- Joins a servo motor to the bearing block of a ball screw and encloses their shaft coupling.
- Datum: the motor's flange face, on the screw axis. The bearing block's face lies 64 mm away.
- Motor: 40 mm square, with a 30 mm pilot 2.5 mm long and two M4 screws on a 46 mm circle, at 45° and 225° as seen from the bearing block.
- Bearing block: a round rim of 40 mm stands 4.7 mm out of its face. Four M4 screws come through it and reach 7.5 mm out of its face, 24.5 mm to each side of the axis, level with it and 15 mm above.
- Coupling: 26 mm across, from 14 to 42 mm. Its two clamp screws, at 19 and 37 mm, are tightened from above.
- A plate lies 30 mm below the axis and must not be touched.
- Torque 0.95 N m at most. Indoors, dusty; 100 a year.

The two shafts must share one line, so both pilots belong in one rigid piece. I mill it from a 6061 block, 64 × 60 × 46 mm, and nickel-plate it.

A 40 mm bore runs 56 mm deep from the bearing side and takes the rim. The 30 mm motor pilot goes through the remaining 8 mm wall. Both are reached from the same side and cut in one holding, so they don't depend on how the block is turned over. Both are H7 after plating, as 0.01 mm of nickel narrows a bore by 0.02 mm and the motor's pilot is 30 h7. The large bore leaves 7 mm round the coupling.

A 40 × 30 mm window in the top breaks into the bore over both clamp screws. Two M3 threads beside it take a lid against dust.

The underside is 23 mm below the axis, 7 mm clear of the plate. The four M4 threads for the bearing block are 8.5 mm deep, with at least 2 mm of wall between them and the bore's chamfered mouth.

The part in CadQuery (millimetres):

```python
"""Coupling housing. x runs from the motor's flange face to the bearing block; z counts up from the plate, so the screw's axis lies at z = 30."""

import math
import cadquery as cq

PITCH = {3: 0.5, 4: 0.7, 5: 0.8, 6: 1, 8: 1.25}
LEAD_IN = 0.5
SCREW_H = 30
KEEPER_D = 40
HOUSING_L, HOUSING_W, HOUSING_FOOT, HOUSING_H, HOUSING_WALL = 64, 60, 7, 53, 8
HOUSING_SCREWS = [(y, z) for y in (-24.5, 24.5) for z in (30, 45)]
WINDOW_L, WINDOW_W = 40, 30
LID_SCREWS = [(6, -23), (6, 23)]
SERVO_PILOT = 30
SERVO_PCD = 46
SERVO_ANGLES = [135, 315]  # as seen facing the flange


def around(d, angles):
    return [(d / 2 * math.cos(math.radians(a)), d / 2 * math.sin(math.radians(a))) for a in angles]


def tap_drill(d):
    return round(d - PITCH[d] + 0.01, 1)


def tapped(d, depth):
    """A blind thread, with its tap drill three pitches deeper: the sizes for cboreHole."""
    return tap_drill(d), d, depth, depth + 3 * PITCH[d]


housing = (
    cq.Workplane("XY", origin=(0, 0, HOUSING_FOOT))
    .box(HOUSING_L, HOUSING_W, HOUSING_H - HOUSING_FOOT, centered=(False, True, False))
    .faces(">X")
    .workplane(origin=(0, 0, SCREW_H))
    .cskHole(KEEPER_D, KEEPER_D + 2 * LEAD_IN, 90, HOUSING_L - HOUSING_WALL)
    .faces("<X")
    .workplane(origin=(0, 0, SCREW_H))
    .cskHole(SERVO_PILOT, SERVO_PILOT + 2 * LEAD_IN, 90, HOUSING_WALL)
)

# window for the coupling's screws
window = cq.Sketch().rect(WINDOW_L, WINDOW_W).vertices().fillet(5)
housing = (
    housing.faces(">Z")
    .workplane(origin=(HOUSING_L / 2, 0, 0))
    .placeSketch(window)
    .cutBlind(-12)
)

housing = (
    housing.faces(">X")
    .workplane(origin=(0, 0, 0))
    .pushPoints(HOUSING_SCREWS)
    .cboreHole(*tapped(4, 8.5))
    .faces("<X")
    .workplane(origin=(0, 0, SCREW_H))
    .pushPoints(around(SERVO_PCD, SERVO_ANGLES))
    .cboreHole(*tapped(4, 8))
    .faces(">Z")
    .workplane(origin=(0, 0, 0))
    .pushPoints(LID_SCREWS)
    .cboreHole(*tapped(3, 6))
)

result = housing
```
